Six bushings bring 12 kV out of a pole-mounted breaker. Their epoxy cores need a weatherproof outer insulator, 12,000 a year.

Heights run along the bushing's axis from the lid.

- Core: tapers from 36 mm across at 23 mm height to 32 mm at 218 mm. A wider collar lies below it.
- Rod: 20 mm across, leaves the core's top and has its shoulder at 221 mm. A live washer, 30 mm across, lies there.
- Earthed metal cover: already fitted. Its neck widens from 50.6 mm at 23 mm height to 53 mm at its top edge, 43 mm.
- Creepage from that edge to the washer: at least 372 mm.
- No water may get in at the neck, at the rod or along the core.
- Axes stand up to 10° off vertical; the next one is 197 mm away.
- Rain, dust and strong sun, -25 to +40 °C, for years without cleaning.

The straight way from cover to washer is only 221 - 43 = 178 mm, so sheds must more than double it.

**Sheds.** Four of them, 37 mm apart and alternately 87 and 106 mm across, bring the creepage to about 380 mm. The large rims stand out 9.5 mm further. Even at 10° of lean, a drop shifts by only 37 x tan 10° = 6.5 mm on its way down, and misses the small shed below. The tops slope outward to drain.

**Material and process.** HTV silicone withstands sun and sheds water. It is injected between two mould halves round a mandrel. The bore's taper fits the core, and lets the mandrel draw out at the foot.

**Seals.** The foot widens upward from 53 to 54 mm across, and is squeezed by 1 to 2.4 mm in the cover's neck, right up to its edge. At the top, a 3 mm lip with a 19.4 mm bore grips the 20 mm rod. Between them the sleeve is glued to the core, so that no damp film can form there.

A foot that ended at 35 mm, 43 - 35 = 8 mm below the neck's edge, would leave a gutter (53 - 42) / 2 = 5.5 mm wide round the trunk, where rain and dirt would stand on the seal and freeze. So the foot rises to 44 mm (`TRUNK_FOOT`), 1 mm above the edge. Its top slopes outward by 18°, and drains over the cover even at 10° of lean. It widens because a straight foot, 53 mm across, would have no squeeze left at the edge, where the neck is just as wide.

CAD program (build123d, mm):

```python
"""Bushing sheds. A sleeve that is pushed on the core's taper once the cover is on. Its foot is squeezed in the cover's neck and its lip on the rod, which keeps the rain out."""

from build123d import *

COVER_HOLE = 53
ROD_D = 20
CORE_D = 36
CORE_TOP_D = 32
COLLAR_TOP = 23
TRUNK_D, TRUNK_FOOT, TRUNK_TOP = 42, 44, 221  # the foot ends 1 above the cover's neck, so that no gutter is left
SHED_FIRST, SHED_PITCH, SHED_DIAMETERS = 70, 37, (87, 106, 87, 106)


def outline(*points):
    """A point's third number rounds that corner."""
    with BuildSketch() as sketch:
        Polygon(*(point[:2] for point in points), align=None)
        for x, y, radius in (point for point in points if len(point) == 3):
            fillet(sketch.vertices().sort_by_distance((x, y, 0))[0], radius)
    return sketch.sketch


def half_section(*points):
    """(radius, height) points, to be revolved about Z."""
    return Plane.XZ * outline(*points)


trunk, top, foot, lip = TRUNK_D / 2, TRUNK_TOP - 3, COVER_HOLE / 2, ROD_D / 2 - 0.3
points = [(CORE_D / 2, COLLAR_TOP), (foot, COLLAR_TOP), (foot + 0.5, TRUNK_FOOT), (trunk, TRUNK_FOOT + 2)]  # widens, to be squeezed at the neck's edge too
for k, diameter in enumerate(SHED_DIAMETERS):
    z = SHED_FIRST + k * SHED_PITCH
    points += [(trunk, z + 1, 2), (diameter / 2, z - 1, 1), (diameter / 2, z + 1.5, 1), (trunk, z + 7.5, 5)]
with BuildPart() as sheds:
    revolve(half_section(*points, (trunk, TRUNK_TOP, 3), (lip, TRUNK_TOP), (lip, top), (CORE_TOP_D / 2, top)), Axis.Z)

result = sheds.part
```
